- Joins three plug-in power modules to one pair of -52 V output terminals. Any two modules feed 20.2 A each, 40.4 A in all.
- Datum: x from the shelf's middle seen from behind, z up from its underside.
- Three card-edge sockets at x 0, ±146.7, z 11.8: nine positions at 5.08 pitch, two rows 5.08 apart, leads 1.2 x 0.6.
- Six M4 guide pins clamp it to posts, 34 either side of each socket's middle, z 20.
- Output studs at x 88 and fuse clips at x 47.5, each at z 16.5 and 32.5. Each has four 1.8 mm legs in a level row, at ±1.5 and ±4.5.
- Room: z 3 to 42, x ±200. The modules' exhaust passes above.
- Air to about 60 °C; 1,500 a year.

The exhaust has to pass over this board, so it is a strip: 380 wide, from z 4.5 to 36. Only between x 38 and 100 does it rise to z 40, to give the upper stud and fuse clip some edge.

It is 2 mm FR4 with six copper layers. Two inner planes of 4 oz serve each pole: 2 x 0.14 x 30 mm = 8.4 mm², or 4.8 A/mm² at 40.4 A. Beside the pin holes the section is smaller, so the temperature there is to be measured. The same goes for the stretch between the fuse clips and the studs. There the fused pole's two planes hold the 40.4 A from fuse to stud and, kept apart from it, up to 20.2 A from the module at x 146.7. Even with all 33 mm of usable height shared out evenly, that is 60.6 A / (2 x 0.14 x 33 mm) = 6.6 A/mm².

The 54 socket holes are 1.5 across, for leads that measure 1.34 over their corners. Stud and clip legs get 2.0 holes, and the M4 pins 4.3. The faces carry no bus copper where pins and posts bear, so clamping can't short a pole to the earthed shelf. All outline corners have a 1 mm radius for the router.

CAD program (CadQuery, mm):

```python
"""Backplane, drawn flat: x is the brief's x, y is the brief's z, and z is the thickness, from the modules' side (0) to the rear."""

import cadquery as cq

WIDTH = 442
SHELL_T = 1.5
PANEL_T = 1.2
BAY_PITCH = (WIDTH - 2 * SHELL_T + PANEL_T) / 3
BAY_X = (-BAY_PITCH, 0, BAY_PITCH)
RUNNER_H = 1.5
DECK = SHELL_T + RUNNER_H
PCB = 1.6
STANDOFF = 8
FINGERS = 9
FINGER_PITCH = 5.08
LEAD_HOLE = 1.5
BACK_T = 2
CARD_Z = DECK + STANDOFF + PCB / 2
BACK_W = 380
BACK_FROM = 4.5
BACK_TO = 36
BACK_TAB = ((38, 100), 40)
PIN_X = 34
PIN_Z = 20
PINS = [(x + s * PIN_X, PIN_Z) for x in BAY_X for s in (-1, 1)]
SOCKET_LEADS = [((k - FINGERS // 2) * FINGER_PITCH, s * FINGER_PITCH / 2) for k in range(FINGERS) for s in (-1, 1)]
OUTPUT_AT = (88, 24.5)
OUTPUT_PITCH = 16
OUTPUT_LEGS, OUTPUT_HOLE = [(x, 0) for x in (-4.5, -1.5, 1.5, 4.5)], 2
HOLDER_AT = (47.5, OUTPUT_AT[1])
OUTPUTS, FUSE_CLIPS = ([(x, z + s * OUTPUT_PITCH / 2) for s in (-1, 1)] for x, z in (OUTPUT_AT, HOLDER_AT))

(tab_x0, tab_x1), tab_top = BACK_TAB
outline = [
    (-BACK_W / 2, BACK_FROM),
    (BACK_W / 2, BACK_FROM),
    (BACK_W / 2, BACK_TO),
    (tab_x1, BACK_TO),
    (tab_x1, tab_top),
    (tab_x0, tab_top),
    (tab_x0, BACK_TO),
    (-BACK_W / 2, BACK_TO),
]
lead_points = [(x + dx, CARD_Z + dz) for x in BAY_X for dx, dz in SOCKET_LEADS]
leg_points = [(x + dx, z + dz) for x, z in OUTPUTS + FUSE_CLIPS for dx, dz in OUTPUT_LEGS]

board = (
    cq.Workplane("XY")
    .polyline(outline)
    .close()
    .extrude(BACK_T)
    .edges("|Z")
    .fillet(1)
)
for points, diameter in ((PINS, 4.3), (lead_points, LEAD_HOLE), (leg_points, OUTPUT_HOLE)):
    board = board.faces(">Z").workplane(origin=(0, 0, 0)).pushPoints(points).hole(diameter)

result = board
```
